Motors travel and wait in stores with open plug connectors, so each of the two noses gets a cap that the fitter pulls off by hand.

- Nose: 23 mm across, 24.5 mm long, standing on a barrel of 26 mm.
- The two noses lie side by side, 41 mm between centres, and both caps are on at once.
- It must stay on through transport, go on without tools and leave the contacts inside untouched.
- Seen at once, so that nobody forgets to remove it.
- Indoor storage; 10,000 a year.

A soft cap can grip by its own stretch, without thread or clip. TPE does that, takes a bright red colour, and is injection-moulded in one shot. It is also soft enough to strip off a plain core.

The bore is 23 mm at the rim, so the cap starts easily. It narrows by 0.6° a side to about 22.5 mm at the closed end, so the grip builds up as it is pushed home. The same taper is the draft that the mould needs.

The bore is as deep as the nose is long. The contacts are recessed in the nose, and the cap's end stops at its rim.

The side wall is 1.8 mm and the end 1.5 mm. At 26.6 mm outside, two caps leave 14 mm between them for fingers. The closed end is rounded to 4 mm.

CAD program (build123d, mm):

```python
"""Dust cap. Its bore narrows from the nose's size, so that it grips."""

from math import radians, tan
from build123d import *

nose_d, nose_l = 23, 24.5
cap_wall, cap_r = 1.5, 4


def outline(corners, plane=Plane.XY):
    """A face through corners (x, y), or (x, y, radius) where they are rounded."""
    with BuildSketch() as sketch:
        with BuildLine():
            Polyline([corner[:2] for corner in corners], close=True)
        make_face()
        for x, y, radius in (corner for corner in corners if len(corner) == 3):
            fillet(sketch.vertices().sort_by_distance((x, y, 0))[0], radius)
    face = sketch.face()
    return plane * (face if face.normal_at().Z > 0 else -face)


def half_section(corners):
    """The face that is revolved about z, from corners (r, z)."""
    return outline(corners, Plane.XZ)


r, lean = nose_d / 2, nose_l * tan(radians(0.6))
with BuildPart() as cap:
    revolve(half_section([(r, 0), (r + cap_wall + 0.3, 0), (r + cap_wall + 0.3 - lean, nose_l + cap_wall, cap_r), (0, nose_l + cap_wall),
                          (0, nose_l), (r - lean, nose_l, 0.8)]), Axis.Z)

result = cap.part
```
